Spray liquid drops onto this spinning part, which throws it off as fine drops beneath a crop-spraying drone. It sits on a 5 mm motor shaft with a flat 2 mm from the axis, 9 mm long, and an M3 thread in the shaft's end; that end is the datum. The liquid falls 12.5 mm from the axis out of a fixed cap whose lower face is 6 mm above the datum; inside a radius of 7 mm the cap is hollow for another 8 mm. The heads of the cap's three screws, 17.3 mm from the axis, and its inlet valve, beyond 29 mm, hang up to 1.8 mm below that face. Speed runs from 1,500 to 16,000 rpm, and 4 L/min must pass at 5,000 rpm on a motor rated 0.05 N m. Pesticides of all kinds reach it, and users take it off for cleaning. We make 8,000 a year.

Torque limits the diameter, because the liquid has to be brought up to rim speed. At 66 mm, 4 L/min at 5,000 rpm takes 0.067 × 524 × 0.033² = 0.038 N m, which leaves a quarter of the rating.

Acetal hardly swells in water, so the disc keeps its balance and its fit, and it moulds cleanly. At 16,000 rpm the rim runs at 55 m/s and the stress in the middle is only about 4 MPa.

Liquid lands on a smooth floor 1.8 mm thick. From a radius of 19 mm, 24 thin ribs take it up to speed and share it evenly round the raised rim. They stay 3.5 mm below the cap, and 1.7 mm below its screw heads and valve.

The hub rises into the cap's hollow to grip 8 mm of the flat. Its bore opens slightly upward, so the core releases and the disc slips on easily. One M3 screw from below holds it.

The part in CadQuery (millimetres):

```python
"""Atomizer disc. z = 0 is its underside; the shaft's end, the datum, is at z = 3."""

import math
import cadquery as cq

DISC_D = 66


def d_section(plane, d, flat):
    """A shaft's section with a flat at +y, drawn on a workplane."""
    x = math.sqrt(d * d / 4 - flat * flat)
    return plane.moveTo(-x, flat).threePointArc((0, -d / 2), (x, flat)).close()


r = DISC_D / 2
piece = (
    cq.Workplane("XZ")
    .polyline([(0, 0), (r - 6, 0), (r, 2), (r - 0.1, 3.4), (r - 6.3, 1.8), (5, 1.8), (4.6, 11), (0, 11)])
    .close()
    .revolve(360, (0, 0), (0, 1))
    .edges(cq.selectors.RadiusNthSelector(1))
    .fillet(1)
)

blades = (
    cq.Workplane("XY", origin=(0, 0, 1.7))
    .polarArray(r - 7.5, 0, 360, 24)
    .rect(13, 1.2)
    .extrude(5.5 - 1.7, taper=2)
)
piece = piece.union(blades)

shaft_end = d_section(cq.Workplane("XY", origin=(0, 0, 3)), 5.02, 2.01)
shaft = d_section(shaft_end.workplane(offset=8), 5.2, 2.1).loft()
piece = piece.cut(shaft)
piece = piece.cut(cq.Workplane("XY").circle(3.3 / 2).extrude(3))

result = piece
```
